An air cylinder in a tow crimper head pushes the side frames up with 5.5 kN against the base, and this part carries the lift across one screwed joint, so that the M6 screw through its middle only has to clamp. Counted from under the screw's head, an 8 mm hole runs through 12.5 mm of post and then, at the front joints, a 4 mm loose spacer, itself bored 8.1 mm, and 4 mm of base, or, at the rear joints, 8 mm of base. The four front joints share about three quarters of the lift, about 1 kN each across the axis; water reaches them all, and one piece for both places makes 320 a year.

Both kinds of joint are 20.5 mm deep, so one length of 20 mm serves them. It stays 0.5 mm short of the screw's head, which therefore clamps the post and not the sleeve.

The outside is 7.98 mm, for 0.02 mm of play in the holes of post and base. The bore of 6.2 mm clears the screw and leaves a wall of 0.89 mm. That is π/4 x (7.98² - 6.2²) = 19.8 mm², so 1 kN gives 50 N/mm² of mean shear. Across the 4 mm spacer the sleeve also bends. With the load in the middle of its hold in the base, 5.9 mm from the post, that is at most 1000 x 5.9/31.7 = 186 N/mm². In the base it presses on 3.7 mm of length behind its chamfer, with 1000/(7.98 x 3.7) = 34 N/mm².

Aged 17-4PH bar has ample strength for this thin wall, needs no hardening after turning and resists the wet. The outer edges are chamfered 0.3 mm to enter the holes.

The part in CadQuery (millimetres):

```python
"""Post sleeve."""

import cadquery as cq

SLIP = 0.02
SLEEVE_D = 8
SLEEVE_BORE = 6.2
SLEEVE_L = 20

result = (
    cq.Workplane("XY")
    .circle((SLEEVE_D - SLIP) / 2)
    .extrude(SLEEVE_L)
    .faces("<Z or >Z")
    .edges()
    .chamfer(0.3)
    .cut(cq.Workplane("XY").circle(SLEEVE_BORE / 2).extrude(SLEEVE_L))
)
```
